We want the washable cloth for the mop at the rear of a robot vacuum. Measure from the robot's centre, y to the rear.

The cloth hangs under a flat plate, 3 mm above the floor, whose rear edge is an arc of radius 175. The plate starts at y = 79.6, where it reaches to x = ±124.5; from there its sides slant out to the arc, which they meet at x = ±142.8, y = 101.2. A small roller in a frame sits at (0, 165.5) and must stay free; the frame is 12.6 wide.

Two curved strips of hook tape on the plate hold the cloth, between radii 155 and 165 and from 12° to 54° either side of the tail. Their loop halves are sewn to the cloth. A sewn edge binding adds 3.5 all round at the sides and rear, and a piping 5.5 wide goes on in front. The piping starts at y = 78.6 and wraps over the plate's front edge, where a trough holds its cord.

Water drips on at x = ±31, y = 100. The robot presses the cloth down with 5 N. 100,000 a year, plus spares.

With only 5 N over some 180 cm², the pressure is about 280 Pa. The cloth has to clean by its surface, so I use looped microfibre, which also spreads the water from two drip points across the width.

It is 3 thick and fills the space between plate and floor. The loops stand in rows 2.4 apart, crosswise to the direction of travel, so each row wipes the floor in turn.

The blank is die cut from the roll. Its outline runs 2.3 inside the plate's rear arc, so that the binding ends 1.2 outside it, and starts 5.5 behind the piping's front edge. Corners are rounded, because a binding can't be sewn neatly round a sharp one; only the two at the ends of the piping stay sharp, since the binding stops there. The shoulder on each side, at x = ±139.1, y = 98.7, has a radius of 3: left sharp, it would turn the binding through 50° at one point, and the binding would pucker there. A wide notch at the tail leaves the roller and its frame free.

The two loop tapes are sewn on near the rim, where the cloth would otherwise peel first. Their seams sink 0.15 into the pile, so the thread stays off the floor.

CAD program (CadQuery, mm):

```python
"""Mop cloth. The floor presses it with 5 N, since the wheel springs carry only 19 N of the robot's 34, and the caster 10."""

import math
import cadquery as cq

SIDES = (1, -1)  # left, right
BODY_R = 175
MOP_FRONT, MOP_CORNER, MOP_SHOULDER, MOP_NOTCH = 78.6, (128.5, 87), (143, 97.5), (21, 156)
CLOTH_T, BINDING, PIPING = 3, 3.5, 5.5
TAPE_R, TAPE_ANGLES, LOOP_PITCH, SEAM = (155, 165), (12, 54), 2.4, (0.4, 0.15)  # the tapes lie between the stitched seams; angles from the tail


def rim(r, angle):
    """A point at an angle from the nose, positive toward the left side."""
    return r * math.cos(math.radians(angle - 90)), r * math.sin(math.radians(angle - 90))


def cloth_blank():
    """The cloth, inside its border."""
    (cx, cy), (sx, sy), (nx, ny), b = MOP_CORNER, MOP_SHOULDER, MOP_NOTCH, BINDING
    front = MOP_FRONT + PIPING
    right = [(cx - 2 - b, front - 3), (cx + 2 - b, cy + b / 2), (sx + 1 - b * 1.4, sy + b / 3), (sx - b, 190)]
    left = [(-x, y) for x, y in reversed(right)]
    edge = (
        cq.Workplane("XY")
        .polyline(right + left)
        .close()
        .extrude(CLOTH_T)
        .edges("|Z")
        .edges(">>Y[-3]")
        .fillet(6)
        .edges("|Z")
        .edges(">>Y[-2]")
        .fillet(3)
    )
    notch = (
        cq.Workplane("XY")
        .polyline([(0, ny - 10.5 - b * 1.5), (nx + 13 + b * 1.3, 190), (-nx - 13 - b * 1.3, 190)])
        .close()
        .extrude(CLOTH_T)
        .edges("|Z")
        .edges("<Y")
        .fillet(13.5 + b)
    )
    body = cq.Workplane("XY").circle(BODY_R + 1.2 - b).extrude(CLOTH_T)
    behind_front = cq.Workplane("XY").center(0, (front + 190) / 2).rect(300, 190 - front).extrude(CLOTH_T)
    return (
        edge.intersect(body)
        .intersect(behind_front)
        .cut(notch)
        .edges("|Z")
        .edges(">Y")
        .fillet(12 - b)
        .edges("|Z")
        .edges("<X or >X")
        .fillet(6.5 - b)
    )


def tape_outline(middle, grow=0):
    """A strip along the rim, about a middle angle."""
    inner, outer = TAPE_R[0] - grow, TAPE_R[1] + grow
    half = (TAPE_ANGLES[1] - TAPE_ANGLES[0] + grow * 0.7) / 2
    return (
        cq.Workplane("XY")
        .moveTo(*rim(inner, middle - half))
        .lineTo(*rim(outer, middle - half))
        .threePointArc(rim(outer, middle), rim(outer, middle + half))
        .lineTo(*rim(inner, middle + half))
        .threePointArc(rim(inner, middle), rim(inner, middle - half))
        .close()
    )


wide, deep = SEAM
cloth = cloth_blank()

# rows of loops, and the seams that hold its two tapes
rows = (
    cq.Workplane("XY")
    .pushPoints([(0, MOP_FRONT + PIPING + LOOP_PITCH * k) for k in range(1, 36)])
    .rect(300, wide)
    .extrude(deep)
)
cloth = cloth.cut(rows)
for s in SIDES:
    middle = 180 - s * sum(TAPE_ANGLES) / 2
    seam = tape_outline(middle).extrude(deep).cut(tape_outline(middle, -wide).extrude(deep))
    cloth = cloth.cut(seam)

result = cloth
```
